- Bottom half of a vented rack sensor's case; carries the circuit board.
- Datum: centre of underside, mm; front is −Y.
- Upper shell: skirt 60.4×35.6, R5.5, at Z 15, sides leaning 3.5°; rebate 0.9 inside it, ceiling Z 16.2, interrupted for 6 at X −3, rear. Bosses at (22.9, −9) and (−22.9, 9) start at Z 16.2 and take 2.2×19 screws, tips to Z 24.4. Screen from corner (13, −1.5) to rear and right walls, with a tab down to Z 8.8 over the board's tongue. Ribs hold the board's long edges down at X −22.9, −1.5 and 22.9, front, and X −11, rear.
- Board: 54.8×30×1.6, underside Z 6.8, Ø5 holes on the boss axes, front edge cut back to Y −13.6 from X 2.5 to 17.5, rear right corner cut away beyond (12.4, −2.1) but for a 3-wide tongue at X 23.5 through the screen to the air sensor; 22 N sideways on one hole.
- Jack: 15.2 wide, X −10.7, upward from Z 8.4.
- Wire funnels: X 2.5, 7.5, 12.5, 17.5, face Y −13.6, Z 9.4 to 15.4; wires Ø3.
- Mounts: two 22×30 pads at X ±15.5, or a 3 mm pan-head screw.
- 70 °C, V-0, tools without slides; 20,000 a year.

With no slides allowed, every side opening has to run out along the pull. The jack's notch and the four 3.3 mm wire notches open at the rim, and the air slots beside the sensor run over the bottom edge. I mould the shell in V-0 PC-ABS with a 2.1 mm wall.

The lip stands 1.05 mm inside the outline, which gives 0.15 mm play in the rebate, and has a gap where the rebate is interrupted. Two hollow posts carry the board at Z 6.8 and go on through it as 4.6 mm spigots to meet the bosses. At 22 N their roots see 22 × 5.5 / 25 = 5 MPa. The screw heads sit in wells 4.8 mm deep, so the tips stop at Z 23.8.

Five ribs support the board's long edges. Three dividers keep each wire in line with its funnel. The screen's lower half has a notch that clears the tongue by 0.4 mm. Underneath are two 0.5 mm recesses for the pads, with a 6.5 / 3.3 mm keyhole between them.

The model, in FreeCAD:

```python
"""Lower shell."""

import math

import FreeCAD as App
import Part
from FreeCAD import Vector

LENGTH, WIDTH, HEIGHT = 60.4, 35.6, 29.3
CORNER, EDGE, TAPER = 5.5, 1, 3.5
RIM = 14.6
WALL, COVE, RIB, DRAFT = 2.1, 0.6, 1.2, 0.5
LIP = 1.05
LEAD_IN = 0.3
LIP_TOP = 16.2  # the shells seat on each other at this level: lip, posts and screen
FIN, IN_WALL = 1, 1.7  # the thin ribs, and how far from the outside they end in the wall
GATE_X, GATE_PAD = -3, 6  # the upper shell's rebate stops at that shell's gate, so the lip has a gap here
TROUGH_Y = -9
SLOT_X = 13.5
SLOT_Y = 14.2
SLOT_PITCH = 3.45
SLOT_W = 2.2
BOARD_W = 30
BOARD_T = 1.6
BOARD_TOP = 8.4
SEAT = BOARD_TOP - BOARD_T
SCREW_X = 22.9
SCREWS_AT = [(SCREW_X, TROUGH_Y), (-SCREW_X, -TROUGH_Y)]
SCREW_HOLE = 2.6
POST_D, POST_ROOT, WELL_D, WELL_DEPTH = 6.8, 0.4, 4.6, 4.8
SPIGOT_D = 4.6
HOLDS_AT = [(-SCREW_X, -1), (-1.5, -1), (SCREW_X, -1), (-11, 1)]  # x and side of the ribs that hold the board's long edges down
SEATS_AT, SEAT_REACH = [*HOLDS_AT, (10, 1)], 3.5  # ribs under those edges
SENSOR_AT = (23.5, 11)
NECK = 3
SCREEN_AT = (SLOT_X - FIN / 2, -1.5)
SCREEN_GAP = 0.4
NECK_AT = (SENSOR_AT[0], SCREEN_AT[1] + FIN / 2)
INLETS, INLET_X, INLET_Y, INLET_TOP = 3, 20, 7.5, 12  # room air crosses the sensor, by slots in the rear and end walls
JACK_X = -10.7
JACK_W = 15.2
JACK_PLAY = 0.3
TERMINAL_AT = (10, TROUGH_Y)
POLES, POLE_PITCH = 4, 5
TERMINAL_FRONT = 4.6
ENTRY_W, ENTRY_Z = 3.3, 9.7
POLE_XS = [(n - (POLES - 1) / 2) * POLE_PITCH for n in range(POLES)]
FACE_Y, DIVIDER_GAP = TERMINAL_AT[1] - TERMINAL_FRONT, 0.3  # dividers lead the wires from the wall up to the terminal's face
PAD_X = 15.5
PAD_SIZE = (22, 30)
PAD_RECESS = 0.5
PADS_AT = [(-PAD_X, 0), (PAD_X, 0)]
KEYHOLE_Y, KEYHOLE_D, KEYHOLE_W, KEYHOLE_TRAVEL = 6, 6.5, 3.3, 5
STICKER_R, STICKER_PLAY = 2, 0.4

ORIGIN, UP = Vector(0, 0, 0), Vector(0, 0, 1)


def polygon(points):
    """A flat face with these corners"""
    return Part.Face(Part.makePolygon([*points, points[0]]))


def half_section(radius, z0, z1, taper):
    """Half the section of a round bar on the Z axis, with its radius at z0 and tapering toward z1"""
    end = radius - abs(z1 - z0) * math.tan(math.radians(taper))
    return polygon([Vector(0, 0, z0), Vector(radius, 0, z0), Vector(end, 0, z1), Vector(0, 0, z1)])


def edges_at(shape, z):
    """The level edges at height z"""
    return [edge for edge in shape.Edges if abs(edge.CenterOfMass.z - z) < 0.001]


def rounded(length, width, radius, z0, z1, taper):
    """A block with rounded corners, sized at z0 and tapering toward z1."""
    x, y = length / 2 - radius, width / 2 - radius
    axes = [Vector(x, y, 0), Vector(-x, y, 0), Vector(-x, -y, 0), Vector(x, -y, 0)]
    core = polygon([axis + Vector(0, 0, z0) for axis in axes]).extrude(Vector(0, 0, z1 - z0))
    profile = half_section(radius, z0, z1, taper)
    border = []
    for n, axis in enumerate(axes):
        section = profile.rotated(ORIGIN, UP, 90 * n).translated(axis)
        border.append(section.revolve(axis, UP, 90))
        border.append(section.extrude(axes[n - 1] - axis))
    return core.multiFuse(border).removeSplitter().Solids[0]


def tub(z0, z1, inset=0, taper=TAPER):
    """The case's outline at the seam level z0, drawn in by inset and tapering toward z1."""
    return rounded(LENGTH - 2 * inset, WIDTH - 2 * inset, CORNER - inset, z0, z1, taper)


def ribs(places, size, z0, z1):
    """Drafted ribs, from their free edge z0 to their root z1"""
    flare = abs(z1 - z0) * math.tan(math.radians(DRAFT))
    x, y = size[0] / 2, size[1] / 2
    (low, a), (high, b) = sorted([(z0, 0), (z1, flare)])
    rib = Part.makeWedge(-x - a, low, -y - a, -y - b, -x - b, x + a, high, y + a, y + b, x + b)
    rib.rotate(ORIGIN, Vector(1, 0, 0), 90)
    return [rib.translated(Vector(px, py, 0)) for px, py in places]


def notch(x, width, z0, z1):
    """An opening in the front wall with its sill or head at z0, widening toward the seam and on to z1."""
    return ribs([(x, -WIDTH / 2)], (width, 3 * WALL), z0, z1)


def rounds(diameter, z0, z1, taper=-DRAFT):
    """Drafted round bars on the screws' axes, with their diameter at z0"""
    bar = half_section(diameter / 2, z0, z1, taper).revolve(ORIGIN, UP, 360)
    bar.rotate(ORIGIN, UP, -90)  # the seam line goes where a seat rib meets the post
    return [bar.translated(Vector(x, y, 0)) for x, y in SCREWS_AT]


def screen(root, thick):
    """One shell's half of the L-shaped wall round the sensor; it runs into the end wall and the rear wall"""
    x, y = SCREEN_AT
    long, wide = LENGTH / 2 - IN_WALL - x, WIDTH / 2 - IN_WALL - y
    along = ribs([(x + long / 2, y + thick / 2)], (long, thick), LIP_TOP, root)
    across = ribs([(x + thick / 2, y + wide / 2)], (thick, wide), LIP_TOP, root)
    return along[0].fuse(across[0])


def lower_skin():
    """The lower shell's outside, with what is sunk into its underside."""
    skin = tub(RIM, 0)
    skin = skin.makeFillet(EDGE, edges_at(skin, 0))
    pad = rounded(
        PAD_SIZE[0] + 2 * STICKER_PLAY, PAD_SIZE[1] + 2 * STICKER_PLAY, STICKER_R + STICKER_PLAY, 0, PAD_RECESS, TAPER
    )
    for x, y in PADS_AT:
        skin = skin.cut(pad.translated(Vector(x, y, 0)))
    return skin.cut(rounds(WELL_D, WELL_DEPTH, 0))


def lower_room():
    room = tub(RIM, WALL, WALL)
    room = room.makeFillet(COVE, edges_at(room, WALL))
    room = room.cut(rounds(POST_D, SEAT, 0))  # posts that the board lies on
    roots = [edge for edge in edges_at(room, WALL) if edge.isClosed()]
    return room.makeFillet(POST_ROOT, roots)


def lower_openings():
    """The chamber's air slots, which run over the bottom edge, and the keyhole"""
    reach = WIDTH / 2 - SLOT_Y
    steps = [(n - (INLETS - 1) / 2) * SLOT_PITCH for n in range(INLETS)]
    rear = ribs([(INLET_X + step, WIDTH / 2) for step in steps], (SLOT_W, 2 * reach), INLET_TOP, 0)
    end = ribs([(LENGTH / 2, INLET_Y + step) for step in steps], (2 * reach, SLOT_W), INLET_TOP, 0)
    centre = Vector(0, KEYHOLE_Y, 0)
    entry = Part.makeCone(KEYHOLE_D / 2 + LEAD_IN, KEYHOLE_D / 2, WALL, centre)
    entry.rotate(centre, UP, 90)  # the seam line goes where the slot opens
    top = KEYHOLE_W / 2
    bottom = top + WALL * math.tan(math.radians(DRAFT))
    slot = polygon(
        [
            Vector(-bottom, KEYHOLE_Y, 0),
            Vector(bottom, KEYHOLE_Y, 0),
            Vector(top, KEYHOLE_Y, WALL),
            Vector(-top, KEYHOLE_Y, WALL),
        ]
    ).extrude(Vector(0, KEYHOLE_TRAVEL, 0))
    slot_end = Part.makeCone(bottom, top, WALL, Vector(0, KEYHOLE_Y + KEYHOLE_TRAVEL, 0), UP, 180)
    return rear + end + [entry.multiFuse([slot, slot_end])]


def lower_fittings():
    """What stands on the floor: spigots on the posts, seats for the board, wire dividers and the screen"""
    root, divider = WALL / 2, WIDTH / 2 - IN_WALL + FACE_Y - DIVIDER_GAP
    seat = (WIDTH - BOARD_W) / 2 - IN_WALL + SEAT_REACH
    seats_at = [(x, side * (WIDTH / 2 - IN_WALL - seat / 2)) for x, side in SEATS_AT]
    dividers_at = [
        (TERMINAL_AT[0] + x + POLE_PITCH / 2, IN_WALL - WIDTH / 2 + divider / 2) for x in POLE_XS[:-1]
    ]
    neck = ribs([NECK_AT], (NECK + 2 * SCREEN_GAP, 2 * FIN), SEAT - SCREEN_GAP, HEIGHT)
    return [
        screen(root, RIB).cut(neck),
        *rounds(SPIGOT_D, LIP_TOP, SEAT),
        *ribs(seats_at, (RIB, seat), SEAT, root),
        *ribs(dividers_at, (FIN, divider), LIP_TOP, root),
    ]


# locates and seats the upper shell
lip = tub(RIM, LIP_TOP, WALL - LIP, DRAFT)
lip = lip.makeChamfer(LEAD_IN, edges_at(lip, LIP_TOP))
lip = lip.cut(tub(RIM, LIP_TOP, WALL, -DRAFT))
lip = lip.cut(ribs([(GATE_X, WIDTH / 2)], (GATE_PAD + 2 * LEAD_IN, 3 * WALL), RIM, HEIGHT))

shell = lower_skin().cut(lower_room())
shell = shell.fuse(lip)
shell = shell.multiFuse(lower_fittings())
shell = shell.cut(rounds(SCREW_HOLE, LIP_TOP, WELL_DEPTH, DRAFT))
shell = shell.cut(notch(JACK_X, JACK_W + 2 * JACK_PLAY, BOARD_TOP - JACK_PLAY, HEIGHT))
for x in POLE_XS:
    shell = shell.cut(notch(TERMINAL_AT[0] + x, ENTRY_W, ENTRY_Z, HEIGHT))
shell = shell.cut(lower_openings())

result = shell.removeSplitter()
Part.show(result)
```
